A robot's vacuum gripper picks up warm plastic mouldings with this cup, which has to seal on the work at one end and on a hollow stem at the other. Measured from the face of the stem's 11 mm collar, a 6 mm shank runs to 2.5 mm and a rounded head, 7.8 mm across, from there to 4.5 mm; the bore is at least 2 mm, and the cup goes on by hand without glue and must resist a 10 N pull. It lifts 70 g at 60 kPa below ambient with a theoretical factor of four, from smooth spots 10 mm across that may be 10 degrees off level, 2 mm off in height and at 120 °C, within a space 14 mm across and 15 mm high above the collar; 200,000 are needed a year.

Four times 0.69 N at 0.06 N/mm² needs a lip 7.6 mm across; I make it 7.8 mm. Flattening a 1.6 mm funnel can't take up 2 mm, so one bellows fold, 8.7 mm across with 0.55 mm flanks, stands behind it. A second fold of the same 3.5 mm pitch would exceed the 15 mm height.

Silicone stands the 120 °C. At 50 Shore A it is also stiff enough to grip the stem: the 5.4 mm land is stretched 11% by the shank and seals there. The head snaps into a 7.5 mm groove, and a 45 degree mouth as wide as the head guides it in.

The cup is transfer moulded in one piece round a core, in a mould that is shut before the rubber flows in. To strip, the 6.9 mm chamber must pass the neck, so the neck passage is 4.7 mm wide and stretches by 46%. Radii at neck, crest and waist spread the bending, which makes tears less likely. The throat is 2.2 mm, just over the smallest stem bore.

The model, in FreeCAD:

```python
"""Suction cup. Unpigmented silicone."""

import math
import FreeCAD as App
import Part
from FreeCAD import Vector

BASE_D = 12
BASE_H = 6.4  # to the corner of the shoulder
SHOULDER_R = 1
SHOULDER_SLOPE = 6  # degrees, rising toward the neck
FOOT_D = 12.2  # thin rim at the mounting face, where the flash tears off
FOOT_H = 0.25
FOOT_R = 0.2  # rounds the rim into the mounting face
NECK_R = 1  # one hollow from shoulder to fold; it leaves a neck 5.8 across
FOLD_D = 8.7
FOLD_Z = 9.5
CREST_R = 0.4
FOLD_UNDER = 40  # degrees from level, neck to crest
FOLD_OVER = 27  # degrees from level, crest to waist
FOLD_WALL = 0.55
CHAMBER_R = 0.3  # inside the crest
WAIST_R = 0.3  # it leaves a waist 3.9 across
HEIGHT = 13.2
LIP_D = 7.8
RIM_W = 0.3  # flat land that meets the work first
RIM_H = 0.4
RIM_R = 0.3  # blends the rim into the funnel and into the back of the lip
FUNNEL_DEPTH = 1.6
LIP_BACK = 38  # degrees from level; steeper than the funnel, so the wall thins toward the rim
THROAT_D = 2.2
THROAT_R = 0.3  # blend into the fold's chamber
STEM_HEAD_D = 7.8  # wet, it goes in with about 13 N and pulls out with 12 N
SOCKET_D = 5.4  # sealing land; the shank stretches it by 11%, and it presses on the shank with over three times the vacuum
SOCKET_L = 2.5  # the entry: lead-in and land
LEAD_IN = (STEM_HEAD_D - SOCKET_D) / 2  # the mouth is as wide as the head, which spreads the land and doesn't roll it inward
GROOVE_D = 7.5  # the stem's head snaps into it
GROOVE_L = 2
GROOVE_R = 0.5
BARB_R = 0.3  # edge of the land, behind which the head catches
PASSAGE_D = 4.7  # through the neck; the chamber's core stretches it by under a half as it strips
LEDGE_R = 0.6  # edge of the ledge over the head; 2 thick, it bears about 16 N without the collar's help


def tan(degrees):
    return math.tan(math.radians(degrees))


def flank(side, depth=0):
    """The fold's upper (side 1) or lower (side -1) flank, depth under its outer face, as a cone: (height at the axis, rise per mm of radius)."""
    slope = FOLD_OVER if side > 0 else FOLD_UNDER
    offset = (FOLD_D / 2 - CREST_R) * tan(slope) + (CREST_R - depth) / math.cos(math.radians(slope))
    return FOLD_Z + side * offset, -side * tan(slope)


def on(cone, r):
    """The point of a cone at radius r."""
    return r, cone[0] + cone[1] * r


def meet(a, b):
    """The corner in which two cones meet."""
    return on(a, (b[0] - a[0]) / (a[1] - b[1]))


SHOULDER = (BASE_H + BASE_D / 2 * tan(SHOULDER_SLOPE), -tan(SHOULDER_SLOPE))
LIP_CONE = (HEIGHT - RIM_H - LIP_D / 2 * tan(LIP_BACK), tan(LIP_BACK))
NECK = meet(SHOULDER, flank(-1))
WAIST = meet(flank(1), LIP_CONE)
THROAT_Z = HEIGHT - FUNNEL_DEPTH
LEDGE_Z = SOCKET_L + GROOVE_L


def half_section(*corners):
    """A half section to revolve about Z, from its corners: (radius, height) or (radius, height, fillet). The first and last corners are sharp."""
    points = [Vector(corner[0], 0, corner[1]) for corner in corners]
    edges = []
    last = points[-1]
    for i, corner in enumerate(corners):
        point = points[i]
        if len(corner) == 3:
            radius = corner[2]
            back = (points[i - 1] - point).normalize()
            ahead = (points[i + 1] - point).normalize()
            half_angle = back.getAngle(ahead) / 2
            setback = radius / math.tan(half_angle)
            start = point + back * setback
            end = point + ahead * setback
            inward = (back + ahead).normalize()
            middle = point + inward * (radius / math.sin(half_angle) - radius)
            edges.append(Part.LineSegment(last, start).toShape())
            edges.append(Part.Arc(start, middle, end).toShape())
            last = end
        else:
            edges.append(Part.LineSegment(last, point).toShape())
            last = point
    return Part.Face(Part.Wire(edges))


def revolve(section):
    return section.revolve(Vector(0, 0, 0), Vector(0, 0, 1), 360)


# Hardness 50 Shore A
skin = half_section(
    (0, FOOT_H), (BASE_D / 2, FOOT_H), (BASE_D / 2, BASE_H, SHOULDER_R),  # base
    (*NECK, NECK_R), (*meet(flank(-1), flank(1)), CREST_R), (*WAIST, WAIST_R),  # bellows
    (LIP_D / 2, HEIGHT - RIM_H, RIM_R), (LIP_D / 2, HEIGHT), (0, HEIGHT))  # lip
foot = half_section((0, 0), (FOOT_D / 2, 0, FOOT_R), (FOOT_D / 2, FOOT_H), (0, FOOT_H))
funnel = half_section(
    (0, THROAT_Z), (THROAT_D / 2, THROAT_Z), (LIP_D / 2 - RIM_W, HEIGHT, RIM_R),
    (LIP_D, HEIGHT), (0, HEIGHT + 1))
socket = half_section(
    (0, 0), (SOCKET_D / 2 + LEAD_IN, 0), (SOCKET_D / 2, LEAD_IN), (SOCKET_D / 2, SOCKET_L, BARB_R),  # land
    (GROOVE_D / 2, SOCKET_L, GROOVE_R), (GROOVE_D / 2, LEDGE_Z, GROOVE_R),  # groove
    (PASSAGE_D / 2, LEDGE_Z, LEDGE_R), (PASSAGE_D / 2, BASE_H), (0, BASE_H))  # ledge
chamber = half_section(
    (0, BASE_H), (PASSAGE_D / 2, BASE_H), (*on(flank(-1, FOLD_WALL), PASSAGE_D / 2), NECK_R + FOLD_WALL),  # neck passage
    (*meet(flank(-1, FOLD_WALL), flank(1, FOLD_WALL)), CHAMBER_R),  # inside of the fold
    (*on(flank(1, FOLD_WALL), THROAT_D / 2), THROAT_R), (THROAT_D / 2, THROAT_Z), (0, THROAT_Z))  # throat

cup = revolve(skin).fuse(revolve(foot)).removeSplitter()
for hollow in (funnel, socket, chamber):
    cup = cup.cut(revolve(hollow)).removeSplitter()

result = cup
Part.show(result)
```
